- Long side member of a cutting pallet, 6,400 long, that carries sheets of up to 4,800 kg.
- Datum: middle of its underside; x along it, z up.
- Five rollers on the outer face: x 0, ±1456 and ±2912, z 75. Each sits in a welded bush of 31.9 diameter that needs support at both ends.
- Eight cross bearers are welded to the inner face, 672 apart, from z 40 up. Each brings 3.5 kN.
- A 20 mm lock pin enters at x 2834, z 18. It must fix the pallet lengthwise only.
- The sheet lies at z 155. Another sheet passes below, between the sides, so the member may be 100 wide at most.
- The track may leave one roller without load.
- Needed: 400 a year.

Bushes held at both ends call for two walls, so a hollow section fits: 60 x 120 x 4, sawn to 6,400. It stays below the sheet and well within the width.

The bearers load it with 3,450 / 672 = 5.1 N/mm. Over the roller pitch of 1,456 the moment is at most 1.36 kN m, or 34 MPa with a section modulus of about 40,000 mm³. If a roller hangs free, the span doubles and the stress grows to about 136 MPa. In S355 that leaves a factor of 2.6.

The bush holes are 32, drilled through both walls. At z 75 they lie near the middle of the height, where they cost little strength.

The lock pin gets an upright slot, 20.5 wide and 23.5 high. It holds the pallet to 0.25 mm either way along its run, and lets it sag under load without bearing on the pin.

CAD program (build123d, mm):

```python
"""Pallet side."""

from build123d import *

FIRST_CROSS = 160
CROSS_T = 16
LOCK_X = -228
LOCK_RISE = 18
LOCK_PIN_D = 20
PALLET_L = 6400
PALLET_TUBE = (60, 120)
BUFFER = (50, 30)
PALLET_X = FIRST_CROSS + CROSS_T / 2 - BUFFER[1] - PALLET_L / 2
SLAT_PITCH = 112
ROLLER_RISE = 75
ROLLER_X = [13 * SLAT_PITCH * (k - 2) for k in range(5)]
PX = (1, 0, 0)
PY = (0, 1, 0)
UP = (0, 0, 1)
CUT = Mode.SUBTRACT


def about(middle, size):
    return middle - size / 2, middle + size / 2


def across(axis, at):
    return {"X": Plane.YZ.offset(at), "Y": Plane.XZ.offset(-at), "Z": Plane.XY.offset(at)}[axis]


def push(sketch, axis, span, mode):
    extrude(sketch, amount=max(span) - min(span), dir={"X": PX, "Y": PY, "Z": UP}[axis], mode=mode)


def rounds(axis, span, diameter, places=((0, 0),), mode=Mode.ADD):
    with BuildSketch(across(axis, min(span)), mode=Mode.PRIVATE) as section:
        with Locations(*places):
            Circle(diameter / 2)
    push(section.sketch, axis, span, mode)


def holes(axis, span, diameter, places=((0, 0),)):
    rounds(axis, span, diameter, places, CUT)


def slots(axis, span, length, width, places, angle=0):
    with BuildSketch(across(axis, min(span)), mode=Mode.PRIVATE) as section:
        with Locations(*places):
            SlotOverall(length, width, rotation=angle)
    push(section.sketch, axis, span, CUT)


def box_tube(axis, span, size, wall, middle=(0, 0)):
    """Cold-formed hollow section, EN 10219."""
    with BuildSketch(across(axis, min(span)), mode=Mode.PRIVATE) as section:
        with Locations(middle):
            RectangleRounded(*size, 2 * wall)
            RectangleRounded(size[0] - 2 * wall, size[1] - 2 * wall, wall, mode=CUT)
    push(section.sketch, axis, span, Mode.ADD)


BUSH_D = 32
LOCK_SLOT = (LOCK_PIN_D + 3.5, LOCK_PIN_D + 0.5)  # upright: the pin locates the pallet along its run only

through = about(0, PALLET_TUBE[0])
with BuildPart() as side:
    box_tube("X", about(0, PALLET_L), PALLET_TUBE, 4, (0, PALLET_TUBE[1] / 2))
    holes("Y", through, BUSH_D, [(x, ROLLER_RISE) for x in ROLLER_X])
    slots("Y", through, *LOCK_SLOT, [(LOCK_X - PALLET_X, LOCK_RISE)], 90)

result = side.part
```
